Inside an actuator, a ball nut drives a hollow rod. The piston joins the two and carries a guide ring and a magnet. The rod's rear end face is the datum, positive towards the motor.

- Rod: 15.91 outside, internal M13 × 1, 17 deep.
- Ball nut: M14 × 1 nose from 3.5 to 9.3, body 15.96 in diameter to 24, then a 22 mm flange whose front face is at 24.
- Ball screw: 8 mm, turning through the whole piece.
- Body bore: 23 mm; the piston itself mustn't touch it.
- Guide ring: octagonal hole 18.92 across flats, 7.9 long, kept in place by the nut's flange. It takes 0.8 N m.
- Split ring magnet, 22.2 × 18.5 × 3.9, read by switches outside.
- The front face meets a cushion ring, 19 to 22.4 in diameter.
- 130 N both ways; 3,000 a year.

I turn it from 6061-T6: light, and it doesn't shunt the magnet's field as steel would. Nut seat, nut thread and outside come from one chucking, so they share one axis; the rod's thread is then cut with the piece held in a collet.

A 15 mm threaded spigot enters the rod. Its 8.8 bore clears the screw by 0.4 a side. The weakest section is the 11.6 run-out groove around that bore: 130 N on 45 mm² is 2.9 MPa.

The nut screws in until its flange meets the rear face; its inner shoulder keeps 0.3 clearance, so only the flange seats. The outside is 22.4, which leaves 0.3 a side in the bore. The split magnet springs into a 4 mm groove near the front.

The last 8 mm are milled to an octagon 19 across flats. It takes the twist without a key or pin and still leaves 1.5 mm of wall over the nut seat. The guide ring is pressed on from the rear and the flange traps it.

The model, in FreeCAD:

```python
"""Piston."""

import math

import FreeCAD as App
import Part
from FreeCAD import Vector

LEAD_IN = 0.3  # chamfer on the front rim and the nut seat
FINE_PITCH = 1
RELIEF_W = 1.5  # thread run-out grooves
BORE_D = 23  # the body's bore; the cuts for groove and octagon reach out to it
ROD_THREAD_D, ROD_SPIGOT_L, ROD_RELIEF_D = 13, 15, 11.6  # M13 x 1
PISTON_D, PISTON_L, PISTON_BORE = 22.4, 24, 8.8
PISTON_FLOOR, PISTON_STEP, PISTON_RELIEF_D = 2, 9, 14.4
MAGNET_Z = 2
MAGNET_W = 4
MAGNET_BORE = 18.5
OCTAGON_AF, OCTAGON_L = 19, 8
NUT_D = 16
NUT_THREAD_D, NUT_NOSE_Z = 14, PISTON_FLOOR + RELIEF_W  # M14 x 1


def half_section(*corners):
    """The half section of a round piece, through corners (diameter, z)."""
    points = [Vector(d / 2, 0, z) for d, z in corners]
    return Part.Face(Part.makePolygon(points + points[:1]))


thread_chamfer = 0.7 * FINE_PITCH
piston = half_section(
    (PISTON_BORE, -ROD_SPIGOT_L), (ROD_THREAD_D - 2 * thread_chamfer, -ROD_SPIGOT_L),
    (ROD_THREAD_D, -ROD_SPIGOT_L + thread_chamfer), (ROD_THREAD_D, -RELIEF_W), (ROD_RELIEF_D, -RELIEF_W),
    (ROD_RELIEF_D, 0), (PISTON_D - 2 * LEAD_IN, 0), (PISTON_D, LEAD_IN), (PISTON_D, PISTON_L),
    (NUT_D + 2 * LEAD_IN, PISTON_L), (NUT_D, PISTON_L - LEAD_IN), (NUT_D, PISTON_STEP),
    (NUT_THREAD_D, PISTON_STEP), (NUT_THREAD_D, NUT_NOSE_Z), (PISTON_RELIEF_D, NUT_NOSE_Z),
    (PISTON_RELIEF_D, PISTON_FLOOR), (PISTON_BORE, PISTON_FLOOR)).revolve(Vector(0, 0, 0), Vector(0, 0, 1), 360)

groove = half_section(
    (MAGNET_BORE, MAGNET_Z), (BORE_D, MAGNET_Z), (BORE_D, MAGNET_Z + MAGNET_W),
    (MAGNET_BORE, MAGNET_Z + MAGNET_W)).revolve(Vector(0, 0, 0), Vector(0, 0, 1), 360)
piston = piston.cut(groove)

octagon_z = PISTON_L - OCTAGON_L
corner_r = OCTAGON_AF / 2 / math.cos(math.radians(22.5))
angles = [math.radians(22.5 + 45 * i) for i in range(8)]
corners = [Vector(corner_r * math.cos(a), corner_r * math.sin(a), octagon_z) for a in angles]
octagon = Part.Face(Part.makePolygon(corners + corners[:1])).extrude(Vector(0, 0, OCTAGON_L))
around = Part.makeCylinder(BORE_D / 2, OCTAGON_L, Vector(0, 0, octagon_z)).cut(octagon)
piston = piston.cut(around)

result = piston
Part.show(result)
```
